**Inner arm member of a six-arm drone.** It joins the body to a folding joint and carries the arm's wires inside. All positions in mm from its inboard end.

- Body clamp: bore 40, covering the first 51.3. A vertical M4 screw enters from above at 25.3 and sets the arm's place; it reaches 18 from the axis.
- Folding joint: bore 40, from 290.3 to a stop face at 352. A 4 mm rivet enters horizontally from the left side at 337.3; its set end reaches 13.8 from the axis. The joint's own cable passage is 36 wide.
- Load: 147 N upward at the rotor, 729.3 out.
- Wire bundle: 9.8 thick, in a braided sleeve, live at 44 V.
- Radio aerials and a compass are close by.
- We can saw and drill bought stock, but not lay up composites. Middle price, 18,000 a year.

The worst section is at the clamp's outer edge, where the moment is 147 N x 678 mm = 100 N m. A 40 mm tube with a 2 mm wall has a section modulus of 2,161 mm³, so it sees 46 MPa. With a 1 mm wall that would be 86 MPa, too near the strength of a laminate.

Phenolic laminate tube is bought stock that needs only sawing to 352 mm and drilling. It insulates the wires and doesn't disturb aerials or compass. It is much less stiff than carbon fibre, so the arm's deflection must be tested.

The 36 mm bore matches the joint's cable passage, which leaves no step to chafe the bundle. It also puts the locating screw's end flush with the inside. The rivet's set end does stand about 4 mm into the bore, so the bundle's braided sleeve must run past it. That screw gets a 4.2 mm hole on top and the rivet a 4.1 mm hole in the side, each through one wall only.

The model, in OpenSCAD:

```openscad
// Inner tube.

$fn = 96;
eps = 0.01;

FOLD_R = 468;
FOLD_RANGE = 120;
RIVET_HOLE = 4.1;
CLAMP_R = 120;
INNER_D = 40;
TUBE_WALL = 2;
LUG_R = 10;
FOLD_WALL = 4;
FOLD_FACE = LUG_R * tan(FOLD_RANGE / 2);  // from the folding joint's pin to where its two halves meet at the full fold
FOLD_SEAT = FOLD_FACE + FOLD_WALL;  // the tube stops so far short of the pin
INNER_L = 352;
INNER_START = FOLD_R - FOLD_SEAT - INNER_L;
FORK_RIVET = -36;

module ring(inside, outside, start, end) {
    translate([0, 0, start])
        difference() {
            cylinder(d = outside, h = end - start);
            translate([0, 0, -eps])
                cylinder(d = inside, h = end - start + 2 * eps);
        }
}

// A hole that is drilled once the piece is formed, along the turned z axis.
module hole(at, turn, d, depth) {
    translate(at)
        rotate(turn)
            translate([0, 0, -eps])
                cylinder(d = d, h = depth + eps);
}

module inner_holes() {
    hole([CLAMP_R - INNER_START, 0, INNER_D / 2], [180, 0, 0], 4.2, 5);
    hole([FOLD_R + FORK_RIVET - INNER_START, INNER_D / 2, 0], [90, 0, 0], RIVET_HOLE, 5);
}

difference() {
    rotate([0, 90, 0])
        ring(INNER_D - 2 * TUBE_WALL, INNER_D, 0, INNER_L);
    inner_holes();
}
```
